A door closer's arm ends in a small bracket, screwed to the front of a door frame's head. The head is only 1.2 mm sheet, so the screws need something solid to pull on behind it. That is this part.

Take the head's top edge as datum. The two M5 screws sit 15 mm below it, 40 mm apart and level. Inside, the sheet is flat from the top edge down to 33 mm, where a bend begins. The bracket's foot outside is 56 mm wide and 28 mm high.

The arm pushes and pulls mostly square to the sheet, with up to 800 N by estimate, still to be tested. It acts 20 mm below the foot's top edge and the screws 9 mm, so each screw sees 800 × 20/9/2 = 0.9 kN. With the roof on, nobody can get a spanner behind the head. The frame is welded and painted before the bracket goes on. We build 800 a year.

Each screw has to hold about 0.9 kN in thin sheet, with no access from behind. I put a 3 mm plate of S235 inside the head, laser cut, welded on and painted with the frame. It is 2.5 times as thick as the sheet, so the two still weld well together.

Two 6.4 mm holes, 40 mm apart, take M5 clinch nuts pressed in from the rear. The screws then pull the nuts' shoulders against the plate, so they cannot be drawn out through it.

The plate is 70 mm long, 7 mm more than the bracket's foot at each end. The sheet is therefore not bent over the foot's end and the plate's end on the same line.

Its height of 20 mm leaves 6.8 mm of steel above and below each hole. Centred on the screws, it lies from 5 to 25 mm below the top edge, on the flat and 8 mm clear of the bend.

The part in CadQuery (millimetres):

```python
"""Backing plate for the bracket (shoe) of a door closer's arm.

The origin is midway between the screws, 15 mm below the head's top edge, on the face that lies against the sheet.
x runs along the head, y up, and z to the rear, where the nuts are pressed in.
"""

import cadquery as cq

CLINCH = {4: 5.4, 5: 6.4, 6: 8.7}
BACKING_T = 3
SHOE_BACKING = (70, 20)
SHOE_SCREWS = 40


def pair(pitch, at=(0, 0)):
    return [(at[0] + i * pitch / 2, at[1]) for i in (-1, 1)]


def backing(size, points, d, t=BACKING_T):
    return (
        cq.Workplane("XY")
        .rect(*size)
        .extrude(t)
        .edges("|Z")
        .fillet(2)
        .faces(">Z")
        .workplane(origin=(0, 0, t))
        .pushPoints(points)
        .hole(d)
    )


result = backing(SHOE_BACKING, pair(SHOE_SCREWS), CLINCH[5])
```
